The spray tank of an agricultural drone: 10 litres of pesticide mix, carried below the body. Heights are above ground; x = y = 0 is the aircraft's centre, nose at −x.

- Legs: 15.9 mm tubes at x = ±73, at y = ±154 at 208 mm height and ±118 at 320 mm.
- Above: battery belly at 376 mm, as far forward as x = −118. The filler must lie ahead of it.
- Suspension: a plate 216 × 108 mm, centred on x = 20, underside at 299 mm, with M4 screws at x = −62, −8, 46, 88, y = ±42.
- Below, on faces at 150 mm: pump bracket (x = 12 and 118, y = ±15), radar (x = −195, y = ±24), hose block (x = −22, y = ±24), all M4.
- Strainer: at x = −132; it must drain the tank fully.

The liquid pulls with twice its weight in a climb. Pressure is its own head. The pilot must see the 10 litre level. 150 a year.

A closed, chemical-proof vessel at 150 a year suits rotational moulding in HDPE, with 2.5 mm walls. It is wide and flat to fit between belly and ground.

The flanks would foul the legs, so four grooves, 7 mm deep, let them pass. A channel 122 mm wide in the top takes the suspension plate. Ahead of the belly the tank rises into a hump at 343 mm, with a 50 mm hole for the filler neck.

The floor has two troughs beside a raised keel. A cross channel, 40 mm wide and 13 mm below the keel, joins them at x = −132, so both drain to the outlet. On a level floor a puddle 2 mm deep would leave some 60 ml behind, so the floor of troughs and channel rises from the outlet by 1 in 50, both lengthways and across, to about 7 mm at the tail. This takes up about 0.1 litre, which the level marks allow for. Only the outlet's seat, 32 mm square, is level for the weld; a puddle 2 mm deep there reaches 100 mm up the slopes, and still holds about 10 ml. The keel stays level for its bosses, but has no rim: what clings to it runs into a trough when one skid is lifted.

Threads cut in the wall would leak or tear. The tank has sixteen 13 mm holes instead, eight above and eight below, for blind bosses welded in. Their flanges, 16 mm wide and 2 mm thick, stand on the wall and meet the faces at 299 and 150 mm. In a climb the liquid puts about 200 N on the upper eight. Its centre is at x = −45 and theirs at x = 16, so the share is uneven: the front two carry about 62 N each, and the rear two are pressed down with about 10 N each. On the 68 mm² of weld under a flange, 62 N is 0.9 MPa, which is little for HDPE. A small ledge in each flank marks 10 litres; the HDPE is left uncoloured, so that the liquid shows through the wall.

The part in build123d (millimetres):

```python
"""The spray tank. z = 0 is its widest line, 208 mm above ground."""

import math
from functools import cache
from build123d import *

LEG_X = 73
TANK_WALL = 2.5
TANK_SECTION = [(38, -56, 30), (70, -69, 25), (106, -69, 20), (141, -33, 25), (151, 0, 25), (113, 112, 14)]  # y, z, corner radius
TANK_NOSE, TANK_TAIL, SHOULDER_Z, CHANNEL_Z, HUMP_Z, KEEL_Z = -236, 140, 112, 89, 135, -56
FILLER_X = -175
OUTLET_X = -132
FILLER_HOLE = 50
OUTLET_HOLE = 16
SUMP_Z, SUMP_W = TANK_SECTION[1][1], 40  # a cross channel drains both troughs of the floor to the outlet
FLOOR_FALL, OUTLET_SEAT = 1 / 50, 32  # the fall of troughs and channel toward the outlet, and the level square for its flange
LEVEL_X, LEVEL_Z, LEVEL_MARK = -110, 39, (30, 0.7)  # length and depth of the ledge in each flank that marks 10 litres
HANGER_XS = [-62, -8, 46, 88]
HANGER_FOOT_Y = 42
BOSS_HOLE = 13
BRACKET_FEET = [(x, y) for x in (12, 118) for y in (-15, 15)]
RADAR_X, MANIFOLD_X, UNIT_SCREW_Y = -195, -22, 24


def rounded_outline(corners, plane=Plane.XY):
    """A polygon of (u, v) or (u, v, corner radius)."""
    with BuildSketch(plane) as outline:
        Polygon(*[c[:2] for c in corners], align=None)
        for u, v, radius in [c for c in corners if len(c) > 2 and c[2]]:
            fillet(outline.vertices().sort_by_distance((u, v, 0))[0], radius)
    return outline.sketch


def both_sides(half):
    return [*half, *[(-c[0], *c[1:]) for c in reversed(half)]]


UP = (Align.CENTER, Align.CENTER, Align.MIN)
HANGER_FEET = [(x, j * HANGER_FOOT_Y) for x in HANGER_XS for j in (1, -1)]


def inset_outline(corners, plane, by):
    with BuildSketch(plane) as outline:
        add(rounded_outline(corners))
        if by:
            offset(amount=-by, kind=Kind.INTERSECTION)
    return outline.sketch


TANK_SIDE = [(TANK_NOSE + 9, -75), (TANK_TAIL - 3, -75), (TANK_TAIL, 0), (TANK_TAIL - 4, 120), (TANK_NOSE + 20, 120), (TANK_NOSE, 0, 150)]
TANK_HUMP = [(SHOULDER_Z - 6, -214, -104, 108), (HUMP_Z, -208, -141, 42)]  # height, front, rear, half width
TANK_SHIELD = [(y, z, 12) for y, z in both_sides([(44, -50), (84, 0), (70, 78)])]
TANK_PANELS = [(-156, 34, 42), (8, 54, 18)]  # shallow recesses in each flank: x, width, foot


@cache
def tank_body(wall=0):
    """The outside of the tank, or with a wall its inside."""
    (wide, _, _), (narrow, top, _) = TANK_SECTION[4:6]
    flank = math.degrees(math.atan2(wide - narrow, top))
    with BuildPart() as tank:
        extrude(inset_outline(both_sides(TANK_SECTION), Plane.YZ, wall), 250, both=True)
        extrude(inset_outline(TANK_SIDE, Plane.XZ, wall), 200, both=True, mode=Mode.INTERSECT)
        ends = [face for face in tank.faces() if abs(face.normal_at().X) > 0.9]
        fillet([edge for face in ends for edge in face.edges() if edge.length < 280], 11 - wall)
        for z, front, rear, half in TANK_HUMP:
            with BuildSketch(Plane.XY.offset(z - wall)):
                with Locations(((front + rear + wall * 0.5) / 2, 0)):
                    RectangleRounded(rear - front - wall * 1.1, 2 * (half - wall * 0.2), 16 - wall * 0.7)
        loft(ruled=True)
        # The channel for the suspension plate, open to the rear
        with BuildSketch(Plane.XY.offset(CHANNEL_Z - wall)):
            with Locations((55, 0)):
                RectangleRounded(300 + wall * 0.7, 122 + wall, 10 + wall / 2)
        extrude(amount=60, taper=-36, mode=Mode.SUBTRACT)
        extrude(inset_outline(TANK_SHIELD, Plane.YZ.offset(TANK_TAIL - 4 - wall), wall * 0.4), 14, dir=(1, 0, 0), taper=45)
        # The sump, from trough to trough
        with BuildSketch(Plane.XY.offset(SUMP_Z + wall)):
            with Locations((OUTLET_X, 0)):
                Rectangle(SUMP_W - wall, TANK_SECTION[1][0] + TANK_SECTION[2][0] - wall)
        extrude(amount=KEEL_Z - SUMP_Z + 3, taper=-35)
        # The fall of the floor: four planes that rise from the sides of the outlet's seat
        with Locations((OUTLET_X, 0, SUMP_Z + wall)):
            with PolarLocations(OUTLET_SEAT / 2, 4, 45):
                Box(800, 800, 20, rotation=(0, -math.degrees(math.atan(FLOOR_FALL * math.sqrt(2))), 0), align=(Align.CENTER, Align.CENTER, Align.MAX), mode=Mode.SUBTRACT)
        # Grooves for the legs, the recessed panels, and the level marks
        for side in (0, 180):
            with Locations(Rot(0, 0, side) * Pos(0, wide - wall, 0) * Rot(flank, 0, 0)):
                with GridLocations(2 * LEG_X, 0, 2, 1):
                    add(flank_recess(16 + wall, 7, -12 - wall / 2), mode=Mode.SUBTRACT)
                for x, width, foot in TANK_PANELS:
                    with Locations((-x if side else x, 0, 0)):
                        add(flank_recess(width - 6 + wall, 2.5, foot - wall * 0.8), mode=Mode.SUBTRACT)
        if not wall:
            for side in (1, -1):
                with Locations((LEVEL_X, side * (wide - (wide - narrow) * LEVEL_Z / top + 5 - LEVEL_MARK[1]), LEVEL_Z)):
                    Box(LEVEL_MARK[0], 10, 10, align=UP, mode=Mode.SUBTRACT)
    return tank.part


def flank_recess(width, depth, foot):
    with BuildPart() as recess:
        with BuildSketch(Plane.XZ.offset(depth)):
            with Locations((0, foot)):
                Rectangle(width, 150, align=(Align.CENTER, Align.MIN))
        extrude(amount=-depth - 2, taper=-40)
    return recess.part


TANK_KEEL_HOLES = [*BRACKET_FEET, *[(x, j * UNIT_SCREW_Y) for x in (RADAR_X, MANIFOLD_X) for j in (1, -1)]]

with BuildPart() as tank:
    add(tank_body())
    add(tank_body(TANK_WALL), mode=Mode.SUBTRACT)
    with Locations((FILLER_X, 0, HUMP_Z)):
        Hole(FILLER_HOLE / 2, 8)
    with Locations(*[(x, y, CHANNEL_Z) for x, y in HANGER_FEET], *[(x, y, KEEL_Z) for x, y in TANK_KEEL_HOLES]):
        Hole(BOSS_HOLE / 2, 8)
    with Locations((OUTLET_X, 0, SUMP_Z)):
        Hole(OUTLET_HOLE / 2, 8)

result = tank.part
```
